- Last planet carrier of a small gearmotor: it collects torque from four planets and turns the wheel shaft.
- Datum: rear face of the shaft's inner bearing, plus toward the motor.
- Shaft: 8 mm with one flat, 7 across, ending at 5. The carrier must also hold it against a 110 N outward pull.
- Bearing: inner ring 12.5 mm outside. Only this ring may be touched at 0.
- Planets: 10 mm wide from 5.1, on 4 mm hardened dowels 14 mm long, evenly spaced on a 7.5 mm radius.
- Surrounding ring teeth start at 4.6, with tips at 23.1 mm diameter.
- Peak 4.5 N·m, or 150 N a pin; 45 rpm, in grease.
- 40,000 a year.

Each pin stands out from one side only, so the carrier must grip both pins and shaft firmly. Metal injection moulding in 16MnCr5 forms the disc, hub and holes together. The shaft's hole is then broached and the pin holes reamed, because those fits need more accuracy than moulding gives.

The disc is 4 mm thick, one pin diameter of grip. Its 3.97 mm holes hold the 4 mm dowels by press fit, with 1.5 mm of steel left between them and the shaft. At 22.6 mm the disc clears the ring teeth by 0.25 mm all round.

The bore is 0.04 mm tight on the shaft to take the axial pull, and its flat carries torque. A hub 10.8 mm across and 1 mm high touches only the bearing's inner ring. Four 3 mm holes between the pins save weight and hold grease.

The model, in CadQuery:

```python
"""Output carrier.

z = 0 is the disc's face on the hub's side; the bearing's rear face, the brief's datum, lies at z = -1. Plus is toward the motor.
"""

import math

import cadquery as cq

CARRIER_PRESS = 0.04
LEAD = 0.3
SHAFT_D = 8
FLAT_AF = 7
ORBIT = 7.5
PLANETS = {1: 3, 2: 4, 3: 4}
CARRIER_D, CARRIER_T, CARRIER_HOLE, CARRIER_HOLE_R = 22.6, 4, 3, 8
CARRIER_HUB_D, CARRIER_HUB_L = 10.8, 1
PIN_HOLE = 3.97


def carrier_plate(stage):
    """A carrier's disc, with the holes for its pins and holes that lighten it and hold grease."""
    return (
        cq.Workplane("XY")
        .circle(CARRIER_D / 2)
        .polarArray(ORBIT, 0, 360, PLANETS[stage])
        .circle(PIN_HOLE / 2)
        .polarArray(CARRIER_HOLE_R, 180 / PLANETS[stage], 360, PLANETS[stage])
        .circle(CARRIER_HOLE / 2)
        .extrude(CARRIER_T)
    )


def carrier_bore(z):
    """The output carrier's hole: a press fit on the shaft, with its flat."""
    r = (SHAFT_D - CARRIER_PRESS) / 2
    flat_y = SHAFT_D / 2 - FLAT_AF
    flat_x = math.sqrt(r**2 - flat_y**2)
    return (
        cq.Workplane("XY", origin=(0, 0, z))
        .moveTo(flat_x, flat_y)
        .threePointArc((0, r), (-flat_x, flat_y))
        .close()
        .extrude(CARRIER_HUB_L + CARRIER_T)
    )


hub = cq.Workplane("XY").circle(CARRIER_HUB_D / 2).extrude(-CARRIER_HUB_L)
carrier = carrier_plate(3).union(hub).cut(carrier_bore(-CARRIER_HUB_L))
bore_edges = carrier.faces("<Z").val().innerWires()[0].Edges()
carrier = carrier.newObject(bore_edges).chamfer(LEAD)

result = carrier
```
